This jack body takes an MHV cable plug and passes its 445 N pull into a 304 stainless flange. Depths are from the mouth. The plug needs a 9.65 mm barrel, an 8.13 mm bore with a stop at 8.4, at least 7.2 mm of bore for 5 mm beyond, and two 2 mm studs at 4.2, 11.0 mm over their tips. The flange's air face lies at 25.6; its 12.7 mm bore has a ledge at 27.8, then narrows to 11.8 mm and ends at 30.3, where the leak-tight joint is made. From the far end a thin Kovar sleeve enters: its rim, 10.8 mm across, is joined leak-tight at 32.3, its skirt is 9.75 mm up to 21.1, and its 7.8 mm neck ends at 17.65 and must be centred yet slide. Bolt heads leave 20 mm across. Bakes reach 450 °C; make 2,000 a year.

Two joints set the lower end. The one to the flange wants the same steel, so I use 304, turned and bored from bar. The one to the Kovar rim must live with different growth: at 450 °C the steel gains 5.4 x 12.5 ppm/K x 430 K = 0.029 mm more in radius. The last 2 mm is therefore a free cuff only 0.5 mm thick, which can bend with the rim.

Above it, an 11.75 mm lip fits the flange bore and the 12.6 mm body rests on the ledge. Inside, 9.8 mm clears the skirt and 7.9 mm guides the neck, with 0.3 mm of end room so that it can slide.

The studs are milled from a solid collar, because the barrel wall there is only 0.73 mm, too thin to hold pressed pins. Each sees 222.5/3.14 = 71 MPa of shear. The bore opens from 8.13 to 8.45 mm towards the mouth to lead in the plug's fingers.

CAD program (CadQuery, mm):

```python
"""Shell. Heights run up from the cuff's end, z = 0, to the mouth at z = 32.3."""

import cadquery as cq

FLANGE_T = 7.2
POCKET_DEPTH = 2.5  # keeps both welds behind the sealing face
LIP_BORE_D = 11.8
LIP_L = 2.5
BODY_D, BODY_H = 12.6, 15
BARREL_D, BARREL_L, MOUTH_R = 9.65, 10.6, 0.3
MOUTH_D, MOUTH_L, LEAD_D, LEAD_L, CONTACT_D, STOP_DEPTH = 8.8, 0.3, 8.45, 5, 8.13, 8.4
STUD_D = 2
STUD_SPAN = 11
STUD_DEPTH = 4.2
WELL_D = 7.3  # below the stop, for the plug's projecting insulation
HOLLOW_D, HOLLOW_DEPTH, LIP_PLAY = 9.8, 13.5, 0.05
CUFF_WALL, CUFF_L = 0.5, 2  # stands free of the flange and shares the strain of a bake with the sleeve
GUIDE_PLAY, END_PLAY = 0.1, 0.3  # the sleeve's neck is centred but free to slide
LEAD_CHAMFER = 0.2  # where one piece enters another
EDGE_BREAK = 0.1
SEAL_WALL = 0.35
CERAMIC_PLAY = 0.1
SLEEVE_L = 15
COLLAR_D = 7
LIP_D = LIP_BORE_D - LIP_PLAY
CUFF_D = HOLLOW_D + 2 * CUFF_WALL
BODY_FOOT = CUFF_L + LIP_L
BODY_L = CUFF_L + FLANGE_T - POCKET_DEPTH + BODY_H
SHELL_L = BODY_L + BARREL_L
NECK_BORE_D = COLLAR_D + CERAMIC_PLAY
NECK_D = NECK_BORE_D + 2 * SEAL_WALL
GUIDE_D, GUIDE_DEPTH = NECK_D + GUIDE_PLAY, SLEEVE_L - SEAL_WALL + END_PLAY


def cylinder(d, length, foot=0):
    """An upright cylinder standing at height foot, its seam clear of the studs."""
    plane = cq.Plane(origin=(0, 0, foot), xDir=(0, 1, 0), normal=(0, 0, 1))
    return cq.Workplane(plane).circle(d / 2).extrude(length)


def rim(part, *places):
    """The round edges of each diameter d at height z."""
    return part.edges("%CIRCLE").filter(
        lambda e: any(abs(e.radius() - d / 2) + abs(e.Center().z - z) < 1e-4 for d, z in places)
    )


# bayonet studs, their tips turned
shell = (
    cq.Workplane("YZ", origin=(0, 0, SHELL_L - STUD_DEPTH))
    .circle(STUD_D / 2)
    .extrude(STUD_SPAN, both=True)
    .intersect(cylinder(STUD_SPAN, SHELL_L))
)
shell = shell.union(cylinder(BARREL_D, SHELL_L))
for d, foot in ((CUFF_D, 0), (LIP_D, CUFF_L), (BODY_D, BODY_FOOT)):
    shell = shell.union(cylinder(d, BODY_L - foot, foot))

shell = (
    shell.cut(cylinder(HOLLOW_D, HOLLOW_DEPTH))
    .cut(cylinder(GUIDE_D, GUIDE_DEPTH))
    .faces(">Z")
    .workplane(origin=(0, 0, SHELL_L))
    .cboreHole(WELL_D, CONTACT_D, STOP_DEPTH)
)

# lead-in for the plug's outer fingers
lead_in = (
    cq.Workplane("XZ", origin=(0, 0, SHELL_L))
    .polyline([(0, 0), (0, -LEAD_L), (CONTACT_D / 2, -LEAD_L), (LEAD_D / 2, -MOUTH_L), (MOUTH_D / 2, 0)])
    .close()
    .revolve(360, (0, 0, 0), (0, 1, 0))
)
shell = shell.cut(lead_in)

shell = rim(shell, (BARREL_D, SHELL_L)).fillet(MOUTH_R)
shell = rim(shell, (BODY_D, BODY_L), (BODY_D, BODY_FOOT), (HOLLOW_D, 0)).chamfer(EDGE_BREAK)
shell = rim(shell, (GUIDE_D, HOLLOW_DEPTH)).chamfer(LEAD_CHAMFER)

result = shell
```
